A miniature servo tilts a drone's camera through 90°, and this part passes its motion on. It sits on the servo's 12-tooth output spline, 3.5 mm over the crests, 3.0 mm at the roots and 2.6 mm long, and drives a 36-tooth, module 0.5, 20° spur gear, 2 mm wide, whose axis is parallel and 16 mm away. The servo gives at most 0.02 N m and turns 180°. This part runs dry and reaches the gear through a fixed slot 3.4 mm wide, without a screw on the shaft. Production is 50,000 a year.

The centre distance settles the tooth count: 2 x 16 / 0.5 - 36 = 28. The camera's 90° then takes 116° of the servo's travel.

On the 7 mm pitch radius, 0.02 N m gives 2.9 N at the tooth. With a face width of 1.8 mm the root stress is 2.9 / (1.8 x 0.5 x 0.35) = 9 MPa, light work for acetal, which also runs dry. The face is 0.2 mm narrower than the mating gear's, so a small axial error does not lose contact width.

It is injection moulded, with the teeth in the cavity and the spline on a core pin. The spline bore is 0.06 mm under the shaft's size in diameter, so it presses on, and the slot's wall keeps it from working off without a screw. Each tooth is thinned by 0.08 mm at the pitch circle, which keeps the mesh from binding.

The part in build123d (millimetres):

```python
"""Pinion."""

import math
from build123d import *

MODULE = 0.5
PINION_TEETH = 28
GEAR_W = 2
SPLINE = (3.5, 3)


def polar(r, angle):
    return r * math.cos(math.radians(angle)), r * math.sin(math.radians(angle))


def gear_outline(teeth, backlash=0.08):
    """An involute spur gear of 20 degrees, a tooth on +x."""
    pitch = MODULE * teeth / 2
    base, tip, root = pitch * math.cos(math.radians(20)), pitch + MODULE, pitch - 1.25 * MODULE
    involute = lambda r: math.tan(a := math.acos(min(base / r, 1))) - a
    half = lambda r: math.degrees((math.pi * MODULE / 2 - backlash) / (2 * pitch) + involute(pitch) - involute(r))
    radii, edges = (root, pitch - MODULE * 0.2, tip), []
    for k in range(teeth):
        at = 360 * k / teeth
        rise, fall = [polar(r, at - half(r)) for r in radii], [polar(r, at + half(r)) for r in radii[::-1]]
        edges += [Edge.make_three_point_arc(*rise), Edge.make_line(rise[2], fall[0]), Edge.make_three_point_arc(*fall), Edge.make_line(fall[2], polar(root, at + 360 / teeth - half(root)))]
    return Face(Wire(edges))


def knurl(outer, inner):
    """A straight knurl or spline of 12 teeth between two diameters."""
    return [polar((inner if k % 2 else outer) / 2, 15 * k) for k in range(24)]


with BuildPart() as pinion:
    add(Solid.extrude(gear_outline(PINION_TEETH), (0, 0, GEAR_W - 0.2)))
    with BuildSketch():
        Polygon(*knurl(*(d - 0.06 for d in SPLINE)), align=None)
    extrude(amount=GEAR_W, mode=Mode.SUBTRACT)

result = pinion.part
```
